We need the left foot of a 2.3 kg walking humanoid. Datum: where the ankle's pitch and roll axes cross; x outward, y back, z up. The floor is z = −25.5.

Behind, the roll servo's 19 mm disc faces forward at y = 20, with four M2.5 threads on a 14 mm circle, above, below and beside the axis. Their key comes from the front, before the ankle's other parts are in. In front, a bearing housing seats at y = −18.5. Its 7.9 mm spigot points forward 1.2 mm, and its four M2 threads lie on a 14 mm circle at 45°.

The foot rolls ±30° with the shin upright. The shin's ends, 28 mm either side over their screws, reach 11 mm below the axis and sweep down to z = −23. The robot's middle is at x = −29; stay outside x = −28.

Loads: 23 N anywhere on the foot, 2.9 N m from a stalled roll servo, and topples on hard indoor floors. 300 a year.

The foot must join a servo disc and a pivot to a broad base, and survive falls. I cut it from 2 mm 5052 sheet and bend it in one piece, so no joint can work loose.

- **Base:** 132 mm long and 76 mm wide, from x = −24 to 52. The inner edge lies 5 mm from the robot's middle, so a small sway puts the weight over it.
- **Lugs:** two, 24 mm wide, lanced out of the floor and bent up, with faces at y = 20 and −18.5. Stall puts 2.9 N m / (4 × 7 mm) = 104 N on each disc screw.
- **Front lug:** an 8 mm hole centres the spigot. Four 2.7 mm holes between the M2 screws let the key through to the rear lug.
- **Lips:** 9 mm high on all four sides, to stiffen the plate. The inner one dips to 4.5 mm in the middle, because the shin's ends would strike it as the foot rolls. The dip leaves only 0.5 mm of flat above the bend, and a V-die for 2 mm sheet needs a lip of about 8 mm. So the blank keeps the full 9 mm lip there, and the dip is milled after bending. The model below builds both states: `bent`, from which the blank is unfolded, and `result`, the finished foot with its dip.
- **Windows:** three in the wide outer part, to save mass.

The model, in CadQuery:

```python
"""Left sole."""

import math
import cadquery as cq

T, HEAVY_T = 1.5, 2  # the heavy sheet is for what takes a fall or a stalled servo: soles, shoulder and neck forks, forearms, jaws
M2_FREE = 2.4
M25_FREE = 2.7
ANKLE_HEIGHT = 25.5
DISC_PITCH_R = 7
CENTRE_HOLE = 6.5
FORK_Y = 20  # outer faces of the hip fork, and of the foot's rear lug
PIVOT_HOLE = 8
SOLE_IN, SOLE_OUT, SOLE_TOE, SOLE_HEEL = -24, 52, -65, 67
LIP_H, LIP_R = 9, 4
END_LIP, OUTER_LIP, INNER_LIP = (-15, 40), (-47, 57), (-50, 57)
LIP_DIP, LIP_DIP_H = 13, 4.5  # half length and height of the dip in the inner lip that lets the shin roll past
LUG_W, LUG_WINDOW_END = 24, 56

t, k, half = HEAVY_T, 2 * HEAVY_T, LUG_W / 2
low, lip, front = -ANKLE_HEIGHT, LIP_H - ANKLE_HEIGHT, T - FORK_Y - t
inner, outer, toe, heel = SOLE_IN + k, SOLE_OUT - k, SOLE_TOE + k, SOLE_HEEL - k


def flange(axis, span, face, s, top):
    """A bend along an axis and the upright above it, with its outer face at that coordinate."""
    c = math.sqrt(0.5)
    root, bend_z = face - s * k, low + k
    if axis == "x":
        plane = cq.Workplane("YZ", origin=(span[0], 0, 0))
    else:
        plane = cq.Workplane("XZ", origin=(0, span[1], 0))
    return (
        plane.moveTo(root, low)
        .threePointArc((root + s * k * c, bend_z - k * c), (face, bend_z))
        .lineTo(face, top)
        .lineTo(face - s * t, top)
        .lineTo(face - s * t, bend_z)
        .threePointArc((root + s * t * c, bend_z - t * c), (root, low + t))
        .close()
        .extrude(span[1] - span[0])
    )


def lug_window(root, s):
    """The opening a lug is bent out of, with round reliefs beside the bend."""
    r, w = t / 2, half + t
    end = s * (LUG_WINDOW_END - w)
    return (
        cq.Workplane("XY", origin=(0, 0, low))
        .moveTo(-half, root)
        .lineTo(half, root)
        .lineTo(half, root - s * r)
        .threePointArc((half + r, root - s * t), (w, root - s * r))
        .lineTo(w, end)
        .threePointArc((0, s * LUG_WINDOW_END), (-w, end))
        .lineTo(-w, root - s * r)
        .threePointArc((-half - r, root - s * t), (-half, root - s * r))
        .close()
        .extrude(t)
    )


def lug(y, s):
    """An upright lug with a round head about the ankle axis."""
    head = (
        cq.Workplane("XZ", origin=(0, y, 0))
        .moveTo(half, 0)
        .threePointArc((0, half), (-half, 0))
        .close()
        .extrude(s * t)
    )
    return flange("x", (-half, half), y, s, 0).union(head)


# floor
floor = [(END_LIP[0], toe), (END_LIP[1], toe), (outer, OUTER_LIP[0]), (outer, OUTER_LIP[1]), (END_LIP[1], heel), (END_LIP[0], heel), (inner, INNER_LIP[1]), (inner, INNER_LIP[0])]
windows = [
    [(22, -54), (35, -54), (43, -41), (22, -15)],
    [(23, 5), (43, -22), (43, 26)],
    [(23, 19), (43, 39), (43, 48), (35, 55), (23, 55)],
]
part = cq.Workplane("XY", origin=(0, 0, low)).polyline(floor).close().extrude(t)
part = part.cut(lug_window(front + k, -1)).cut(lug_window(FORK_Y - k, 1))
for window in windows:
    part = part.cut(
        cq.Workplane("XY", origin=(0, 0, low)).polyline(window).close().extrude(t).edges("|Z").fillet(1.5)
    )

# lips
for s, y in ((-1, SOLE_TOE), (1, SOLE_HEEL)):
    part = part.union(flange("x", END_LIP, y, s, lip).edges("|Y").fillet(LIP_R))
part = part.union(flange("y", OUTER_LIP, SOLE_OUT, 1, lip).edges("|X").fillet(LIP_R))

dip = (
    cq.Workplane("YZ", origin=(SOLE_IN, 0, 0))
    .polyline([(LIP_DIP + 8, lip), (LIP_DIP, low + LIP_DIP_H), (-LIP_DIP, low + LIP_DIP_H), (-LIP_DIP - 8, lip)])
    .close()
    .extrude(t)
)
part = part.union(flange("y", INNER_LIP, SOLE_IN, -1, lip).cut(dip).edges("|X").fillet(LIP_R))

# lugs
front_holes = (
    cq.Workplane("XZ", origin=(0, front, 0))
    .circle(PIVOT_HOLE / 2)
    .polarArray(DISC_PITCH_R, 45, 360, 4)
    .circle(M2_FREE / 2)  # the four open ones pass the key to the rear lug
    .polarArray(DISC_PITCH_R, 0, 360, 4)
    .circle(M25_FREE / 2)
    .extrude(-t)
)
disc_holes = (
    cq.Workplane("XZ", origin=(0, FORK_Y, 0))
    .circle(CENTRE_HOLE / 2)
    .polarArray(DISC_PITCH_R, 0, 360, 4)
    .circle(M25_FREE / 2)
    .extrude(t)
)
part = part.union(lug(front, -1).cut(front_holes))
part = part.union(lug(FORK_Y, 1).cut(disc_holes))

result = part
```
